- Closes the front of a control cabinet against dust and carries an emergency stop button.
- Datum: cabinet's front face, its centre line and the shop floor.
- Cabinet: 806 mm wide, from 100 to 1,710 mm high, with a 30 mm frame round the opening. Separate 2 mm sheets close the door's top and bottom.
- Seal: foam, 10 mm wide and 6 mm thick, squeezed to 4 mm against the frame. Its outer edge is 10 mm inside the cabinet's sides.
- Weld-on hinges: axis 2 mm ahead of the face and 9 mm outside the right-hand side. They need a flat side face.
- Lock: hole 22.3 mm, 340 mm left of centre, 650 mm up.
- Stop button: hole 22.3 mm, 315 mm right, 1,405 mm up; 45 mm deep behind the panel, plus its cable.
- The cable is tied 355 mm right, 1,255 mm up, near the hinges.
- 100 a year.

A flat sheet this tall would flex and leave gaps at the seal, so the door is a shallow tray. I laser-cut 2 mm DC01 and fold both sides back, then inward again.

The leaf is 806 mm wide, 1,606 mm high and 72 mm deep. With the two end sheets it fills the cabinet's 1,610 mm. Behind the panel the depth takes the 45 mm button and leaves 25 mm for its cable. The straight sides give the hinges their flat welding face.

Each return flange is 30 mm wide and stands 4 mm off the cabinet, which squeezes the foam by a third. Its bend has a 3 mm inside radius, so the seal lies wholly on the flat. The two front corners are rolled to 16 mm inside.

Both 22.3 mm holes are cut in the blank. On the hinge side the flange widens into a small tab with two slots, which holds the cable where it crosses to the door.

CAD program (OpenSCAD, mm):

```openscad
// Front door, seen from the front: X points forward, with the cabinet's front face at x = 413;
// Y points right from its centre line, and Z up from the floor.

$fn = 96;

SKIN = 2;
LONG_R = 3;  // inside radius of the bends at the return flanges
CABINET_HALF_L = 413;
CABINET_HALF_W = 405;
CABINET_Z0 = 100;
CABINET_Z1 = 1710;
DOOR_DEPTH = 78;

DEVICE_HOLE = 22.3;
WALL_Y = CABINET_HALF_W - SKIN;
DOOR_FLANGE = 30;
DOOR_GAP = 4;
DOOR_X0 = CABINET_HALF_L + DOOR_GAP;
DOOR_X1 = CABINET_HALF_L + DOOR_DEPTH;
DOOR_R = 20;
LEAF_TIE = [355, 1255];
CABINET_STOP = [315, 1405];
DOOR_LOCK = [-340, 650];

edge = WALL_Y - DOOR_FLANGE;
eps = 0.1;

// Extrudes a (y, z) section along X.
module prism_x(start, end) {
    translate([start, 0, 0])
        rotate([90, 0, 90])
            linear_extrude(end - start)
                children();
}

module door_outline() {
    rear_r = LONG_R + SKIN;
    front_r = DOOR_R - SKIN;
    hull()
        for (s = [1, -1]) {
            translate([DOOR_X0 + rear_r, s * (WALL_Y - rear_r)])
                circle(rear_r);
            translate([DOOR_X1 - SKIN - front_r, s * (WALL_Y - front_r)])
                circle(front_r);
        }
}

// Both sides end in a return flange, which carries the seal.
module folded_sheet() {
    translate([0, 0, CABINET_Z0 + SKIN])
        linear_extrude(CABINET_Z1 - CABINET_Z0 - 2 * SKIN)
            difference() {
                door_outline();
                offset(delta = -SKIN)
                    door_outline();
                translate([DOOR_X0 - eps, -edge])
                    square([SKIN + 2 * eps, 2 * edge]);
            }
}

// The tab on the hinged side takes a cable tie through a pair of slots.
module tie_tab() {
    r = 8;
    prism_x(DOOR_X0, DOOR_X0 + SKIN)
        difference() {
            hull() {
                for (s = [1, -1])
                    translate(LEAF_TIE + [r - 15, s * (15 - r)])
                        circle(r);
                translate([edge, LEAF_TIE[1] - 15])
                    square([eps, 30]);
            }
            for (s = [1, -1])
                translate(LEAF_TIE + [7 * s, 0])
                    square([4, 10], center = true);
        }
}

module door_leaf(holes) {
    difference() {
        folded_sheet();
        prism_x(DOOR_X0, DOOR_X1)
            for (p = holes)
                translate(p)
                    circle(d = DEVICE_HOLE);
    }
    tie_tab();
}

door_leaf([DOOR_LOCK, CABINET_STOP]);
```
